- Connects a sliding knuckle to the top of a rocking lever in a robot's claw. It must also keep the knuckle on the finger's centreline.
- Two level, parallel axes, 20 mm apart.
- At the knuckle: a 3.97 mm pin in a fork 12.5 mm wide, whose root is 7 mm from the pin.
- At the lever: a 4 mm pin between cheeks 15.6 mm apart, whose bosses round the pin are 14.4 mm apart, on flanged ball bearings 4 x 13 x 5 with flanges 15 x 1. Each bears 490 N.
- Load at stall, acting 12 mm beyond the knuckle's pin: 84 N along the finger with 53 N across it when the claw is open, 160 N with 30 N when it is closed.
- Small rocking angles, abrasive dust.
- Twenty-seven a year.

The side load is what matters, and it is worst in the open claw. 53 N acts 32 mm from the lever's axis, a twist of 1.7 N m that a single narrow bearing can't hold. So the link is 12 mm thick and takes a bearing from each side, with centres 9 mm apart. The harder-loaded one carries 53 x 32 / 9 + 84 / 2 = 230 N, less than half of what it bears. Over the flanges the link measures 14 mm, which leaves 0.2 mm at each of the lever's bosses.

The large eye is 18 mm across, which leaves 2.5 mm of wall round the 12.99 mm press seat. The small eye is 9 mm, and clears the fork's root by 2.5 mm. It guides the pin over the full 12 mm in a 4.02 mm bore. Straight flanks run tangent from one eye to the other.

The blank is laser-cut from 15 mm 6061-T6 plate, and both faces are milled to bring it to 12 mm, within 0.05 mm. Plate as rolled can be half a millimetre off, and the lever's bosses leave only 0.4 mm in all. Both bores are then drilled and reamed in one jig, which keeps them parallel.

The model, in FreeCAD:

```python
"""Short link."""

import FreeCAD as App
import Part
from FreeCAD import Vector
from math import asin, cos, sin

LINK_W = 9
PIN_D = 4
SHORT_LINK, SHORT_LINK_T, SHORT_LINK_EYE, SHORT_LINK_HOLE = 20, 12, 18, PIN_D + 0.02
LINK_BEARING = (4, 13, 5)
LINK_SEAT = LINK_BEARING[1] - 0.01


def make_short_link():
    """A broad link, whose long eye and two bearings keep the knuckle on the finger's line."""
    small, large = LINK_W / 2, SHORT_LINK_EYE / 2
    flare = asin((large - small) / SHORT_LINK)
    flank = [Vector(x - r * sin(flare), r * cos(flare), 0) for x, r in ((SHORT_LINK, large), (0, small))]
    a, b = flank
    c, d = [Vector(p.x, -p.y, 0) for p in flank[::-1]]
    outline = Part.Wire([
        Part.LineSegment(a, b).toShape(),
        Part.Arc(b, Vector(-small, 0, 0), c).toShape(),
        Part.LineSegment(c, d).toShape(),
        Part.Arc(d, Vector(SHORT_LINK + large, 0, 0), a).toShape(),
    ])
    link = Part.Face(outline).extrude(Vector(0, 0, SHORT_LINK_T))
    link = link.cut(Part.makeCylinder(SHORT_LINK_HOLE / 2, SHORT_LINK_T + 2, Vector(0, 0, -1)))  # reamed
    # reamed; the bearings are pressed in up to their flanges
    link = link.cut(Part.makeCylinder(LINK_SEAT / 2, SHORT_LINK_T + 2, Vector(SHORT_LINK, 0, -1)))
    return link


result = make_short_link()
Part.show(result)
```
